Design the swinging lower jaw of a pair of locking pliers. Datum: the main pivot, X running back along the tool.
- It turns on a 6.88 mm rivet between cheeks 7.12 mm apart. The fixed jaw's tang passes overhead at Y 10.1.
- At X −7.7, Y −36.9 a 5.88 mm rivet joins it to the moving handle, whose walls are 7.3 mm apart. The handle pushes there with 4.1 kN, forward and 22.6° down.
- At X 1.8, Y −20.1 it takes the open hook of a return spring: 0.9 mm wire, 6.5 mm outside, pulling back and 27° up with 26 N.
- The jaws meet on a line through the pivot, falling 9.5° toward tips 62 mm out. The fixed teeth are hollowed up to 3.7 mm.
- The fixed jaw has a 1.2 mm wide anvil 22.5 to 27.8 mm out, for cutting soft wire. In front of the anvil, 29 to 31 mm out, it is notched 1.3 to 1.7 mm deep.
- The bite is 3 kN, about 42 mm out.

Yearly need: 300,000.

Two pivots, teeth, a blade and a spring eye in one piece call for a forging: 42CrMo4, parted in the middle plane, with the holes drilled and the teeth broached. It is hardened right through, to about 50 HRC.

The body is 7 mm thick, which leaves 0.12 mm of side play between the cheeks. The handle's rivet bears on it with 4,100 / (7 × 5.88) = 100 MPa. The tooth pad widens to 11 mm, and its 2.3 mm pitch teeth run straight across for the broach.

The spring's hook is only 4.7 mm wide inside and wouldn't go round a 7 mm body, so the jaw is thinned to a 2.6 mm web at the 3.2 mm eye.

The cutter is a 35° bevel on each side, down to a 0.2 mm land. A small hump between teeth and blade keeps wire from sliding forward out of the cut. The hub is rounded about the pivot to turn clear of the tang.

The model, in FreeCAD:

```python
"""Moving jaw. The origin lies 2.5 mm above the main pivot, which is at A1."""

import FreeCAD as App
import Part
from FreeCAD import Vector
from math import radians, sin, tan

A1 = (0, -2.5)
A2 = (-7.7, -39.4)
MAIN_HOLE = 7
LINK_HOLE = 6
JAW = 7
PAD = 11
WEB = 2.6
DRAFT = 6
EDGE = 0.8
MOVING_JAW = [(-60, -15.2, 1.5), (-53, -23, 20), (-26.2, -31.3, 45), (-5.4, -51.4, 7), (6.8, -22.4, 4), (4.4, -16.5, 6),
              (11, 6.5, 8), (-8.5, 6.5, 8), (-11, -5.5, 4), (-18.5, -7.3, 2), (-22, -5, 2), (-31, -5.8, 2), (-37, -13, 2),
              (-54, -14, 2)]
MOVING_PAD = [(-62.2, -11.4, 1.5), (-60.8, -15.4, 8), (-57.4, -18.8, 2), (-52, -18.2, 14), (-42, -20.8, 20), (-30.3, -15.8, 2.5),
              (-30.8, -6.4, 1.5), (-38, -6.6, 10), (-49, -10.4, 10)]
MOVING_FLUTE = [(-40.5, -23.6), (-28, -28.3), (-16.7, -35.7)]
MOVING_PANEL = (-21.7, -20.6), 4
FLUTE, PANEL, RECESS, RECESS_DRAFT = 2.4, (16.2, 5.6), 0.5, 25
EYE, EYE_HOLE = (1.8, -22.6), 3.2
EYE_WEB = [(-5.4, -20.8, 1.5), (3, -38.5, 1.5), (14, -30, 1.5), (14, -11, 1.5), (2, -13.5, 1.5)]
MOUTH = App.Placement(Vector(*A1, 0), App.Rotation(Vector(0, 0, 1), 9.5))
TIP_GAP, EDGE_GAP, TOOTH_PITCH, TOOTH_DEPTH = 0.2, 0.02, 2.3, 1.2  # under load the pivot's play lets tips and edges meet together
MOVING_CRESTS = ((-56.7, -TIP_GAP / 2), (-53, -0.2), (-49.5, -1), (-45, -0.2), (-40, 0.7), (-36, 1), (-31.4, 0))
MOVING_HUMP = [(-30.6, -0.8), (-29.8, 0.8), (-28.8, 0.8)]
CUTTER, BEVEL, RELIEF = (-27.8, -22.5), 35, 0.4  # the cutter ends just inside the cheeks; behind it the jaws stand clear
BLADE = 0.2
HOLLOW, HOLLOW_FLOOR, HOLLOW_SLOPE = (-32, -19.5, 7.4), 1.5, 12  # front, back and width of the hollow beside each edge


def outline(corners, height=0, inset=0):
    """A closed wire with rounded corners, drawn at a height and set in from the given corners."""
    points = [Vector(x, y, height) for x, y, _ in corners]
    arcs = []
    for i, (_, _, radius) in enumerate(corners):
        corner = points[i]
        back = (points[i - 1] - corner).normalize()
        ahead = (points[(i + 1) % len(points)] - corner).normalize()
        inward = (back + ahead).normalize()
        half = back.getAngle(ahead) / 2
        centre = corner + inward * (radius / sin(half))
        convex = back.cross(ahead).z < 0
        scale = (radius - inset if convex else radius + inset) / radius
        arc = [corner + back * (radius / tan(half)), centre - inward * radius, corner + ahead * (radius / tan(half))]
        arcs.append([centre + (point - centre) * scale for point in arc])
    edges = []
    for arc, following in zip(arcs, arcs[1:] + arcs[:1]):
        edges += [Part.Arc(*arc).toShape(), Part.makeLine(arc[2], following[0])]
    return Part.Wire(edges)


def slot_arc(points, width, height):
    """A slot along an arc through three points, drawn at a height."""
    arc = Part.Arc(*[Vector(x, y, height) for x, y in points]).toShape()
    start, end = arc.ParameterRange
    right, left = [[arc.valueAt(u) + arc.tangentAt(u).cross(Vector(0, 0, d)) for u in (start, (start + end) / 2, end)]
                   for d in (width / 2, -width / 2)]
    first = arc.valueAt(start) - arc.tangentAt(start) * (width / 2)
    last = arc.valueAt(end) + arc.tangentAt(end) * (width / 2)
    return Part.Wire([
        Part.Arc(*right).toShape(),
        Part.Arc(right[2], last, left[2]).toShape(),
        Part.Arc(left[2], left[1], left[0]).toShape(),
        Part.Arc(left[0], first, right[0]).toShape(),
    ])


def slot(centre, length, width, angle, height):
    """A straight slot about a centre, drawn at a height."""
    place = App.Placement(Vector(*centre, height), App.Rotation(Vector(0, 0, 1), angle))
    x, r = (length - width) / 2, width / 2
    a, b, c, d, e, f = [place.multVec(Vector(u, v, 0))
                        for u, v in ((-x, -r), (x, -r), (x + r, 0), (x, r), (-x, r), (-x - r, 0))]
    return Part.Wire([
        Part.makeLine(a, b),
        Part.Arc(b, c, d).toShape(),
        Part.makeLine(d, e),
        Part.Arc(e, f, a).toShape(),
    ])


def tapered(bottom, top):
    """A solid with straight walls between two profiles."""
    return Part.makeLoft([bottom, top], True, True)


def blend(rows, step):
    """Rows at even steps, on curves that pass through the given rows and never overshoot them."""
    rates = [[(v - u) / (b[0] - a[0]) for u, v in zip(a, b)] for a, b in zip(rows, rows[1:])]
    slopes = [rates[0], *([2 * p * q / (p + q) if p * q > 0 else 0 for p, q in zip(a, b)] for a, b in zip(rates, rates[1:])), rates[-1]]
    length = rows[-1][0] - rows[0][0]
    count = round(length / step)
    for i in range(count + 1):
        x = rows[0][0] + length * i / count
        k = sum(row[0] < x for row in rows[1:-1])
        h = rows[k + 1][0] - rows[k][0]
        t = (x - rows[k][0]) / h
        yield [a + (b - a) * t * t * (3 - 2 * t) + h * t * (1 - t) * (p * (1 - t) - q * t)
               for a, b, p, q in zip(rows[k], rows[k + 1], slopes[k], slopes[k + 1])]


def slab(corners, height, lean=DRAFT):
    """An outline raised from the parting, with draft and a rounded edge."""
    body = tapered(outline(corners), outline(corners, height, height * tan(radians(lean))))
    top = max(body.Faces, key=lambda face: face.CenterOfMass.z)
    return body.makeFillet(EDGE, top.Edges)


def pocket(corners, floor, lean=DRAFT):
    """The room above a forged floor."""
    return slab(corners, PAD / 2 - floor, lean).mirror(Vector(0, 0, PAD / 4), Vector(0, 0, 1))


def moving_forging():
    """The jaw as it leaves the dies."""
    front, back, width = HOLLOW
    hollow = pocket([(front, -width, 3), (back, -width, 3), (back, width, 3), (front, width, 3)], HOLLOW_FLOOR, RECESS_DRAFT)
    hollow = hollow.rotated(Vector(0, 0, HOLLOW_FLOOR), Vector(1, 0, 0), -HOLLOW_SLOPE)
    hollow.Placement = MOUTH * hollow.Placement
    low, high = JAW / 2 - RECESS, JAW / 2 + RECESS
    narrowing = 2 * (high - low) * tan(radians(RECESS_DRAFT))
    flute = tapered(slot_arc(MOVING_FLUTE, FLUTE - narrowing, low), slot_arc(MOVING_FLUTE, FLUTE, high))
    centre, angle = MOVING_PANEL
    panel = tapered(
        slot(centre, PANEL[0] - narrowing, PANEL[1] - narrowing, angle, low),
        slot(centre, *PANEL, angle, high),
    )
    half = (
        slab(MOVING_JAW, JAW / 2)
        .fuse(slab(MOVING_PAD, PAD / 2))
        .cut(flute)
        .cut(panel)
        .cut(hollow)
        .cut(pocket(EYE_WEB, WEB / 2))
    )
    return half.fuse(half.mirror(Vector(0, 0, 0), Vector(0, 0, 1))).removeSplitter()


def placed(points):
    """Points given along and across the mouth, as x and y."""
    return [MOUTH.multVec(Vector(x, y, 0)) for x, y in points]


def mouth(crests, root, side):
    """What the broach takes from a jaw: over the flat tip, the teeth and the cutting edge."""
    teeth = [(s, h + side * TOOTH_DEPTH * (i % 2)) for i, (s, h) in enumerate(blend(crests, TOOTH_PITCH / 2))]
    cutter = [(s, side * EDGE_GAP / 2) for s in CUTTER]
    front, back, clear = crests[0][0] - PAD, CUTTER[1] + PAD / 2, -side * PAD
    relief = [(s, side * RELIEF) for s in (CUTTER[1] + RELIEF, back)]
    return placed([(front, crests[0][1]), *teeth, *root, *cutter, *relief, (back, clear), (front, clear)])


side = -1
holes = [(A1, MAIN_HOLE), (A2, LINK_HOLE), (EYE, EYE_HOLE)]

part = moving_forging()
points = mouth(MOVING_CRESTS, MOVING_HUMP, side)
broach = Part.Face(Part.makePolygon(points + points[:1])).extrude(Vector(0, 0, 2 * PAD))
part = part.cut(broach.translated(Vector(0, 0, -PAD)))

for up in (1, -1):  # ground bevels
    foot, top = [(side * (EDGE_GAP / 2 + h), up * (BLADE / 2 + h * tan(radians(BEVEL)))) for h in (0, JAW)]
    points = [Vector(CUTTER[0], y, z) for y, z in (foot, top, (foot[0], top[1]), foot)]
    bevel = Part.Face(Part.makePolygon(points)).extrude(Vector(CUTTER[1] - CUTTER[0], 0, 0))
    bevel.Placement = MOUTH
    part = part.cut(bevel)

for centre, diameter in holes:
    part = part.cut(Part.makeCylinder(diameter / 2, 2 * PAD, Vector(*centre, -PAD)))

result = part
Part.show(result)
```
